Ahead of a drone's firewall, something must carry the ignition box and the throttle servo, and come out with the engine. Sizes are in millimetres, to the left of the centre plane and ahead of the firewall's front face.

- Firewall: 6 thick, with level slots 12.1 × 4.25 at −38, −5 and 46.
- Ignition box, 64 × 44, 150 g: two M3 screws at −36 and 16, both 102 ahead.
- Servo, 46 g, lying on the upper face: two M3 screws at 1, 14.5 and 58.5 ahead. Its shaft is 28.5 ahead and 7.5 above that face.
- The servo's 18 mm arm hangs down at 20 to 23 and swings ±38°. A rod with 12 mm round ends runs aft from it, at 27.
- Two upright braces stand on the upper face at ±46 and reach from the firewall, into which they are glued too, to 120 ahead. Their lower tenons, 4 × 12, are centred 96 ahead.
- The tail's opening, through which all this comes out aft: 106 wide at the level of the firewall slots' lower edges.
- Engine vibration through rubber mounts. 60 a year.

Two light units on a level surface need only a plate, so this is 4 mm birch plywood, laser-cut with all its slots and holes. It is 104 mm wide and reaches 128 mm ahead of the firewall, enough for the ignition box and both braces. In the tail's opening that width leaves 1 mm on each side. Three tenons, each 12 mm wide and 6 mm long, fill the firewall's slots.

The servo's arm decides the one large cut-out. At the end of its swing the rod's end rises 3.3 mm into the thickness of the plate, so a hole for the arm alone would foul it. I cut an 18 mm wide slot that stays open to the firewall and reaches 52 mm forward. That leaves 6 mm ahead of the rod's end in its foremost position.

For each g, the units bend the plate at the firewall with 0.17 N m. On the three tenons alone that would be 1.7 MPa. The braces, let into two slots near the front, relieve them and hold the plate against vibration.

CAD program (CadQuery, mm):

```python
"""Engine shelf. X runs to the left from the centre plane and Y aft, with the firewall's front face at Y = 1732.

The plate is drawn with its underside on Z = 0; the heights below are the aircraft's.
"""

import cadquery as cq

BOND = 0.1  # glue line
THRUST_Z = 380
MORTISE_PLAY = 0.25
MID_PLY = 4
THICK_PLY = 6
TENON = 12
SERVO_CASE, SERVO_OFFSET, SERVO_LUGS = (36, 15, 32), 8, 44  # the output lies so far off the case's middle
BALL_OUT = 10
FIREWALL_Y = 1732
SHELF_Y, SHELF_WIDTH, SHELF_TENONS, GUSSET_X, GUSSET = 1604, 104, (-38, -5, 46), 46, (120, 36)
ENGINE_BUFFER = (20, 6, 18)
SHIELD_THICK = 0.5
CYLINDER_Y = 61
CARB_DROP = 55
LEVER_X = 17
THROTTLE_ROD = 116
SHELF_Z = THRUST_Z - CARB_DROP - SERVO_CASE[1] / 2 - MID_PLY
IGNITION = ((64, 44, 24), (-10, 1630, SHELF_Z + MID_PLY))
ENGINE_Y = FIREWALL_Y + THICK_PLY + SHIELD_THICK + ENGINE_BUFFER[0]
CLEARANCE = {2.2: 2.5, 3: 3.4, 4: 4.5, 5: 5.5, 6: 6.6}  # ISO 273, medium

CARB_AT = (LEVER_X, ENGINE_Y + CYLINDER_Y)
THROTTLE_SERVO_AT = (CARB_AT[0], CARB_AT[1] - THROTTLE_ROD)


def feet(unit):
    """The two screws of a bought box, at the ends of its longer side."""
    (width, length, _), (x, y, _) = unit
    return [(x + i * (width / 2 - 6), y) if width >= length else (x, y + i * (length / 2 - 6)) for i in (-1, 1)]


def servo_lugs(at):
    """The two screws of a servo, on the side that it lies on."""
    x, y = at
    return [(x - SERVO_CASE[2] / 2, y + i * SERVO_LUGS / 2 - SERVO_OFFSET) for i in (-1, 1)]


plate = (
    cq.Workplane("XY")
    .center(0, (SHELF_Y + FIREWALL_Y) / 2)
    .rect(SHELF_WIDTH, FIREWALL_Y - SHELF_Y)
    .extrude(MID_PLY)
)
tenons = (
    cq.Workplane("XY")
    .pushPoints([(x, FIREWALL_Y) for x in SHELF_TENONS])
    .rect(TENON, 2 * THICK_PLY)
    .extrude(MID_PLY)
)
rod_slot = (
    cq.Workplane("XY")
    .center(LEVER_X + BALL_OUT, FIREWALL_Y)
    .rect(18, 104)
    .extrude(MID_PLY)
    .edges("|Z")
    .fillet(4)
)
mortises = (
    cq.Workplane("XY")
    .pushPoints([(x, FIREWALL_Y + 2 * TENON - GUSSET[0]) for x in (-GUSSET_X, GUSSET_X)])
    .rect(MID_PLY + MORTISE_PLAY, TENON + BOND)
    .extrude(MID_PLY)
)
screws = (
    cq.Workplane("XY")
    .pushPoints(feet(IGNITION) + servo_lugs(THROTTLE_SERVO_AT))
    .circle(CLEARANCE[3] / 2)
    .extrude(MID_PLY)
)

result = plate.union(tenons).cut(rod_slot).cut(mortises).cut(screws)
```
